Top cover for a sorting robot. Datum: the floor, midway between the driven wheels; x to the tail, z up.

- Rests on eight M4 threaded pillars, tops at z = 106.5: (±60, ±169.8), (−159.9, ±163.3), (196.9, ±132.2).
- Body outline 474 x 368. The top fits between z = 128 and 136; between x = −140 and 140 it may hang down to 120.
- Through the top: 16 square posts at (±182, 86), 16 round posts at (±182, −48), a 17 x 63 panel at (211, 0), and two links 11 wide at x = −54 and −118, which may lean anywhere from y = 29 to 133 while the cover is lowered.
- Nose pane half-widths: 48 at z = 79, 56 and 146 at 91, 154 at 104.
- Tail: charging block 79 wide, top at 93.5; 3 mm lamp at y = −48, z = 99.
- It laps a skirt 6.5 inside the outline, whose edge is at z = 51 at the corners and 87 over the wheels. Tyres 75 tall come off sideways.

Indoors, hand loads only. 4,000 a year.

A large cover with many openings, at 4,000 a year, suits injection moulding. PC-ABS takes knocks from hands. The wall is 2.5 mm with 1.5° of draft, and the top edge is rounded at 30 mm.

The screws go in from above, through eight pockets sunk into that edge. Each pocket's floor lies at z = 109, so its 2.5 mm wall rests straight on a pillar at 106.5.

The lower edge runs in a wave: 42 mm high at the corners, to lap the skirt by 9, and 78 over the wheels, so a 75 mm tyre comes out sideways.

Posts get 1 mm of room all round. The link slots are 13 mm wide and run from y = 22 to 140, with a 45° lead underneath, so leaning links find their way in. Ribs 1.4 mm wide and 4 high stiffen the flat top; they are thinner than the wall, to limit sink marks.

The part in CadQuery (millimetres):

```python
"""Shell."""

import math
import cadquery as cq

BOTH = (-1, 1)
CLEAR = {2: 2.4, 2.5: 2.9, 3: 3.4, 4: 4.5, 5: 5.5, 6: 6.6}  # ISO 273 medium


def sin(angle):
    return math.sin(math.radians(angle))


def cos(angle):
    return math.cos(math.radians(angle))


def tan(angle):
    return math.tan(math.radians(angle))


def crossing(a, ra, b, rb):
    """Where circles about a and b meet, on the left of the way from a to b."""
    d = math.dist(a, b)
    along = (ra ** 2 - rb ** 2 + d ** 2) / (2 * d)
    aside, u, v = math.sqrt(ra ** 2 - along ** 2), (b[0] - a[0]) / d, (b[1] - a[1]) / d
    return a[0] + along * u - aside * v, a[1] + along * v + aside * u


def heading(a, b):
    return math.degrees(math.atan2(b[1] - a[1], b[0] - a[0]))


def polar(centre, r, angle):
    return centre[0] + r * cos(angle), centre[1] + r * sin(angle)


LENGTH, WIDTH = 474, 368
END_R, SIDE_R, CORNER_R = 360, 2500, 78
END_HUB, SIDE_HUB = (LENGTH / 2 - END_R, 0), (0, WIDTH / 2 - SIDE_R)
CORNER_HUB = crossing(END_HUB, END_R - CORNER_R, SIDE_HUB, SIDE_R - CORNER_R)
SHELL_LOW, SHELL_TOP, SHELL_EDGE_R = 42, 131, 30
WALL, DRAFT = 2.5, 1.5
ROOT_R, TIGHT_R = WALL / 2, 1  # inside corners of mouldings; the smaller beside a screw's head or a narrow floor
SHUT_OFF = 3  # the lean of a notch's sides, where the mould's halves shut on each other
WAVE_HIGH, WAVE_HALF, WAVE_EASE = 78, 155, 50
NOSE_EDGE, NOSE_FLAT, TAIL_EDGE, END_WAVE_HALF = 51, 20, 85, 160
NOTCH_W, NOTCH_TOP = 80, 94
POCKET_W, POCKET_FLOOR, PILLAR_INSET = 10, 109, 13.5
POCKET_X, NOSE_POCKET_ANGLE, TAIL_POCKET_ANGLE = 60, 72, 28
WINDOW_TOP, WINDOW_BAND, WINDOW_LOW, WINDOW_HALF, WINDOW_MIDDLE, WINDOW_SLANT = 104, 91, 79, 154, 56, 8
LINK_X, LINK_SLOT_W, LINK_SLOT_Y, SLOT_R = (-54, -118), 13, (22, 140), 3
SLOT_LEAD = 1.2  # under each slot, for the link's eye as the shell goes on
LAMP_Y, LAMP_Z, LAMP_HOLE = -48, 99, 4
SHELL_RIBS_X, SHELL_RIBS_Y, SHELL_RIB_HALF, SHELL_RIB_H, RIB = (-25, 50, 125), (-60, 10), 135, 4, 1.4
FLAP_SLOT_L = LINK_SLOT_Y[1] - LINK_SLOT_Y[0]
REBATE_INSET = 19
POST_X = 182
POST = 16
REST_Y = -48
HINGE = (86, 148)
SWITCH_X, PANEL, PANEL_GAP = 211, (17, 63, 2), 0.5


def pocket_places():
    """The shell's screws: x, y and the way out through the wall."""
    side = math.degrees(math.acos(POCKET_X / (SIDE_R - PILLAR_INSET)))
    arcs = [(-1, SIDE_HUB, SIDE_R, side), (1, SIDE_HUB, SIDE_R, side), (-1, CORNER_HUB, CORNER_R, NOSE_POCKET_ANGLE), (1, CORNER_HUB, CORNER_R, TAIL_POCKET_ANGLE)]
    spots = [(i, polar(hub, r - PILLAR_INSET, angle), angle) for i, hub, r, angle in arcs]
    return [(i * x, j * y, j * (90 + i * (angle - 90))) for i, (x, y), angle in spots for j in BOTH]


POCKETS = pocket_places()
PILLARS = [(x, y) for x, y, _ in POCKETS]


def level(z):
    return cq.Workplane("XY", origin=(0, 0, z))


def plan(inset, z):
    """The body's outline, inset all round."""
    end = polar(END_HUB, END_R - inset, heading(END_HUB, CORNER_HUB))
    side = polar(SIDE_HUB, SIDE_R - inset, heading(SIDE_HUB, CORNER_HUB))
    corners = [end, side, (-side[0], side[1]), (-end[0], end[1])]
    outline = level(z).moveTo(end[0], -end[1])
    for way in (1, -1):
        for (x, y), r in zip(corners, (END_R, CORNER_R, SIDE_R, CORNER_R)):
            outline = outline.radiusArc((way * x, way * y), inset - r)
    return outline.close()


def creases(part):
    """The edges at which two faces meet at an angle."""
    found = []
    for edge in part.edges().vals():
        middle = edge.positionAt(0.5)
        normals = [face.normalAt(middle) for face in edge.ancestors(part.val(), "Face").Faces()]
        if normals[0].getAngle(normals[-1]) > math.radians(1):
            found.append(edge)
    return found


def under_wave():
    """All that lies below the shell's lower edge."""
    low, high, far = SHELL_LOW, WAVE_HIGH, LENGTH
    wave = [(0, high), (WAVE_EASE, high), (WAVE_HALF - WAVE_EASE, low), (WAVE_HALF, low)]
    below = (
        cq.Workplane("XZ")
        .moveTo(-WAVE_HALF, low)
        .lineTo(-far, low)
        .lineTo(-far, -far)
        .lineTo(far, -far)
        .lineTo(far, low)
        .lineTo(WAVE_HALF, low)
        .bezier(wave[::-1])
        .bezier([(-x, z) for x, z in wave])
        .close()
        .extrude(far, both=True)
    )
    for i, peak, flat in ((1, TAIL_EDGE, NOTCH_W / 2 - 2), (-1, NOSE_EDGE, NOSE_FLAT / 2)):
        wave = [(flat, peak), (END_WAVE_HALF - 25, low + (peak - low) / 5), (END_WAVE_HALF + 10, low - 0.5)]
        below = below.union(
            cq.Workplane("YZ", origin=(i * (WAVE_HALF + 5), 0, 0))
            .moveTo(-flat, peak)
            .lineTo(flat, peak)
            .bezier(wave)
            .lineTo(-END_WAVE_HALF - 10, low - 0.5)
            .bezier([(-y, z) for y, z in wave[::-1]])
            .close()
            .extrude(i * far / 2)
        )
    return below


def shell_dome(depth):
    """The shell's smooth body, depth under its outside."""
    start = SHELL_LOW - 2
    dome = plan(depth, start).extrude(SHELL_TOP - depth - start, taper=DRAFT)
    return dome.faces(">Z").edges().fillet(SHELL_EDGE_R - depth)


def shell_body(depth):
    """The same with the screw pockets."""
    width = POCKET_W + 2 * depth
    pocket = (
        level(POCKET_FLOOR - depth)
        .center(PILLAR_INSET, 0)
        .slot2D(2 * PILLAR_INSET + width, width)
        .extrude(SHELL_EDGE_R, taper=-DRAFT)
        .faces("<Z")
        .edges()
        .fillet(TIGHT_R + depth)
    )
    body = shell_dome(depth)
    for x, y, angle in POCKETS:
        body = body.cut(pocket.rotate((0, 0, 0), (0, 0, 1), angle).translate((x, y, 0)))
    return body


def window_prism():
    """The nose window's outline, drawn out along x."""
    half = [(WINDOW_MIDDLE - WINDOW_SLANT, WINDOW_LOW), (WINDOW_MIDDLE, WINDOW_BAND), (WINDOW_HALF - WINDOW_SLANT, WINDOW_BAND), (WINDOW_HALF, WINDOW_TOP)]
    return (
        cq.Workplane("YZ", origin=(-POST_X, 0, 0))
        .polyline(half + [(-y, z) for y, z in half[::-1]])
        .close()
        .extrude(-LENGTH / 4)
        .edges("|X")
        .fillet(1.5)
    )


def lamp_hole():
    return cq.Workplane("YZ", origin=(LENGTH / 2 - 15, LAMP_Y, LAMP_Z)).circle(LAMP_HOLE / 2).extrude(18)


def tail_notch():
    """The room of the charging block in the walls at the tail; it widens from its root to its mouth."""
    half = [(NOTCH_W / 2 + NOTCH_TOP * tan(SHUT_OFF), 0), (NOTCH_W / 2, NOTCH_TOP)]
    return (
        cq.Workplane("YZ", origin=(LENGTH / 2 - REBATE_INSET, 0, 0))
        .polyline(half + [(-y, z) for y, z in half[::-1]])
        .close()
        .extrude(LENGTH / 4)
    )


def rounded(spots, length, width, r):
    """Rectangles with round corners."""
    return cq.Sketch().push(spots).rect(length, width).reset().vertices().fillet(r)


hollow = shell_body(WALL)
hollow = hollow.newObject([e for e in creases(hollow) if e.Center().z > WINDOW_TOP]).fillet(ROOT_R)

shell = (
    shell_body(0)
    .cut(hollow)
    .cut(under_wave())
    .cut(tail_notch())
    .cut(window_prism())
    .cut(lamp_hole())
)

ceiling = cq.Plane((0, 0, SHELL_TOP - WALL), (1, 0, 0), (0, 0, -1))
for spots, size in (([(x, 0) for x in SHELL_RIBS_X], (RIB, 2 * SHELL_RIB_HALF)), ([(0, -y) for y in SHELL_RIBS_Y], (2 * SHELL_RIB_HALF, RIB))):
    shell = shell.union(cq.Workplane(ceiling).pushPoints(spots).rect(*size).extrude(SHELL_RIB_H, taper=1))
reach = SHELL_RIB_HALF + 1
roots = cq.selectors.BoxSelector((-reach, -reach, SHELL_TOP - WALL - 0.01), (reach, reach, SHELL_TOP - WALL + 0.01))
shell = shell.edges(roots).fillet(WALL / 4)

# ways for posts, links and switch panel
links = [(x, sum(LINK_SLOT_Y) / 2) for x in LINK_X]
ways = level(SHELL_TOP - 4 * WALL).placeSketch(
    rounded([(i * POST_X, HINGE[0]) for i in BOTH], POST + 2, POST + 2, 1),
    cq.Sketch().push([(i * POST_X, REST_Y) for i in BOTH]).circle(POST / 2 + 1),
    rounded(links, LINK_SLOT_W, FLAP_SLOT_L, SLOT_R),
    rounded([(SWITCH_X, 0)], PANEL[0] + 2 * PANEL_GAP, PANEL[1] + 2 * PANEL_GAP, PANEL[2] + PANEL_GAP),
).extrude(5 * WALL)
leads = (
    level(SHELL_TOP - WALL)
    .placeSketch(rounded(links, LINK_SLOT_W + 2 * SLOT_LEAD, FLAP_SLOT_L + 2 * SLOT_LEAD, SLOT_R + SLOT_LEAD))
    .extrude(WALL, taper=45)
)
screws = level(POCKET_FLOOR).pushPoints(PILLARS).circle(CLEAR[4] / 2).extrude(-2 * WALL)

result = shell.cut(ways).cut(leads).cut(screws)
```
